- Closes the inner end of a foam-filled, detachable aircraft wing. It stands fore and aft; the datum is the spar's centre, with distances aft and up in mm.
- Wing section: 460 chord, leading edge 98 ahead of the datum, skins about 56 apart at the spar.
- The spar is 36 mm square and crosses the rib at 26° off square.
- An 8 mm locating pin, parallel to the spar, crosses at (148, 21). Its holder is bonded to the rib's outboard face; side load about 200 N.
- An electrical plug, 17 mm across, stays on the body at (93, 15) and sticks out 43 mm. The wing slides on along the spar, over it.
- A plastic cup, bonded to the rib's outboard face round the plug's opening, keeps the foam off the plug. Its room is 49 wide and 24 high at the rib.
- Foam is poured into the wing through this rib, ahead of and behind the spar.
- The body's own end rib faces it, 0.1 mm away.
- 24 a year.

The rib shapes the skins, dams the foam and holds the pin's block. None of that needs metal, so it is 4 mm phenolic laminate, cut on a router and bonded in; a laser would char the edges that are glued. It follows both skins with 0.15 mm for glue, from 4 mm behind the leading edge to 9 mm short of the tail, where it is still 2 mm high. Blunter ends, 8 mm behind the leading edge and 9 mm high at the tail, would let the foam out through a gap 6 mm long and 16 mm high at the nose and one 30 mm long at the tail. The slits that remain, up to 3 mm long at the nose and about 9 mm long and 3 mm high at the tail, are filled with glue as the skins go on. It is wiped flush with the rib, as the body's rib is only 0.1 mm away.

Because the spar crosses at an angle, its opening is wider than it is high: 42.3 x 36.3 mm. The pin's hole is 12 mm, since the slanted 8 mm pin needs nearly 11. The pin's load goes through the bonded block, not the edge of this hole.

The plug decides the odd opening. The wing arrives from outboard and aft, so when the rib reaches the plug's end the plug lies 43 x tan 26° = 21 mm further forward in it. A slot 44 mm long and 22 mm high allows that, and the cup behind it holds the foam back. Two 18 mm holes, at (−49, −1) and (211, 26), take the foam.

The part in FreeCAD (millimetres):

```python
"""Wing root rib, lying flat: x runs aft from the aircraft's nose, y up from its leading edges, z outboard.
The spar's centre, from which the brief measures, lies at (829, 16)."""

import math
import FreeCAD as App
import Part
from FreeCAD import Vector

SKIN = 2.5
PLATE = 4
BOND = 0.15
ROOT_X, ROOT_Y, ROOT_CHORD = 700, 730, 460
TIP_X = 2600
TIP_Y = 1690
TAPER, RISE = 0.06, 0.115  # chord lost along the span; slope of the chord
FOIL_UP, FOIL_DOWN, FOIL_NOSE = 38, 20, 0.0015
SWEEP, SPAR_Y, SPAR_Z = 26, 828, 16
SPAR = 36
DOWEL_N = 133
DOWEL_Z = 21
WING_SOCKET = (922, 31)
PLUG_SLOT = (44, 22)
FOAM_HOLE = 18
SIN, COS = math.sin(math.radians(SWEEP)), math.cos(math.radians(SWEEP))


def foil(u):
    """NACA four-digit thickness along the chord, 1 at most, with a slight chine at the nose."""
    e = math.sqrt(FOIL_NOSE)
    root = math.sqrt(u + FOIL_NOSE) - e if u > 0 else u / (2 * e)
    return (2.969 * root / (math.sqrt(1 + FOIL_NOSE) - e) - 1.26 * u - 3.516 * u ** 2 + 2.843 * u ** 3 - 1.036 * u ** 4) / 0.925


class Surface:
    """A face of the aircraft as a height over the plan, counted outward: side 1 is the top, -1 the underside.
    chord gives leading edge and trailing edge at x."""

    def __init__(self, side, height, chord, skin=SKIN):
        self.side, self.height, self.chord, self.skin = side, height, chord, skin

    def slope(self, x, y):
        h = self.height(x, y)
        return h, (self.height(x + 0.01, y) - h) / 0.01, (self.height(x, y + 0.01) - h) / 0.01

    def z(self, x, y, depth=0.0):
        """Where the face that lies so deep under this one is met."""
        a, b = x, y
        for _ in range(20):
            (h, p, q), was = self.slope(a, b), (a, b)
            n = math.hypot(1, p, q)
            a, b = x - depth * p / n, y - depth * q / n
            if math.dist((a, b), was) < 0.002:
                break
        return self.side * (h + p * (a - was[0]) + q * (b - was[1]) - depth / n)


def wing_chord(x):
    front, chord = ROOT_Y + (x - ROOT_X) * (TIP_Y - ROOT_Y) / (TIP_X - ROOT_X), ROOT_CHORD - TAPER * (x - ROOT_X)
    return front, front + chord


def wing_surface(side):
    def height(x, y):
        front, rear = wing_chord(x)
        return side * RISE * (y - front) + SKIN + (FOIL_UP if side > 0 else FOIL_DOWN) * (rear - front) / ROOT_CHORD * foil((y - front) / (rear - front))
    return Surface(side, height, wing_chord)


WING_TOP, WING_BOTTOM = wing_surface(1), wing_surface(-1)


def closer_at_ends(first, last, count):
    return [first + (last - first) * (k / count - 0.11 * math.sin(2 * math.pi * k / count)) for k in range(count + 1)]


def spline(points):
    curve = Part.BSplineCurve()
    curve.interpolate(Points=points, Parameters=[float(k) for k in range(len(points))])
    return curve.toShape()


def joined(*runs):
    """A closed section: a spline through each run of points, and straight lines between the runs."""
    edges = []
    for run, following in zip(runs, [*runs[1:], runs[0]]):
        edges += [spline(run), Part.makeLine(run[-1], following[0])]
    return Part.Wire(edges)


def on_line(x, n):
    """The y at x of the line that runs n behind the spar."""
    s = (x - ROOT_X + n * SIN) / COS
    return SPAR_Y + s * SIN + n * COS


def edge_height(x, t, face, depth, thick):
    """How far an upright plate reaches at t, if it keeps so deep inside a skin."""
    return face.side * min(face.side * face.z(x + way * thick / 2, t, depth) for way in (-1, 1))


def web(x, first, last, top, bottom, thick=PLATE, glue=BOND):
    """The outline of an upright plate between the skins; it runs on until it is 2 mm high, to dam the foam."""
    def heights(t):
        chords = [top.chord(x + way * thick / 2) for way in (-1, 1)]
        if not all(front + top.skin < t < rear for front, rear in chords):
            return 0, 0
        return edge_height(x, t, top, top.skin + glue, thick), edge_height(x, t, bottom, bottom.skin + glue, thick)

    while (h := heights(first))[0] - h[1] < 2:
        first += 1
    while (h := heights(last))[0] - h[1] < 2:
        last -= 1
    rows = [(t, *heights(t)) for t in closer_at_ends(first, last, 40)]
    return joined([Vector(t, high, 0) for t, high, _ in rows], [Vector(t, low, 0) for t, _, low in rows[::-1]])


def holes(*rows):
    return [Part.makeCylinder(diameter / 2, PLATE, Vector(x, y, -PLATE / 2)) for x, y, diameter in rows]


def spar_hole(x, y, size=SPAR, oblique=PLATE):
    """oblique: the thickness of a plate that stands fore and aft."""
    width = (size + oblique * SIN) / COS + 2 * BOND
    height = size + 2 * BOND
    box = Part.makeBox(width, height, PLATE, Vector(x - width / 2, y - height / 2, -PLATE / 2))
    upright = [e for e in box.Edges if e.BoundBox.ZLength > PLATE / 2]
    return box.makeFillet(2, upright)


def slot(x, y, length, width):
    r = width / 2
    a = length / 2 - r
    return Part.Wire([
        Part.makeLine(Vector(x - a, y - r, 0), Vector(x + a, y - r, 0)),
        Part.Arc(Vector(x + a, y - r, 0), Vector(x + a + r, y, 0), Vector(x + a, y + r, 0)).toShape(),
        Part.makeLine(Vector(x + a, y + r, 0), Vector(x - a, y + r, 0)),
        Part.Arc(Vector(x - a, y + r, 0), Vector(x - a - r, y, 0), Vector(x - a, y - r, 0)).toShape(),
    ])


def plate(outline, thick=PLATE):
    face = Part.Face(outline)
    face.translate(Vector(0, 0, -thick / 2))
    return face.extrude(Vector(0, 0, thick))


WING_RIB_X = ROOT_X + PLATE / 2 + 0.1

x = WING_RIB_X

rib = plate(web(x, ROOT_Y, ROOT_Y + ROOT_CHORD, WING_TOP, WING_BOTTOM))
rib = rib.cut(spar_hole(on_line(x, 0), SPAR_Z))
for hole in holes((780, 15, FOAM_HOLE), (on_line(x, DOWEL_N), SPAR_Z + DOWEL_Z, 12), (1040, 42, FOAM_HOLE)):  # the wing's inner core is poured through the outer two
    rib = rib.cut(hole)
rib = rib.cut(plate(slot(WING_SOCKET[0] - (PLUG_SLOT[0] - PLUG_SLOT[1]) / 2, WING_SOCKET[1], *PLUG_SLOT)))  # passes over the plug as the wing slides home along its spar

result = rib
Part.show(result)
```
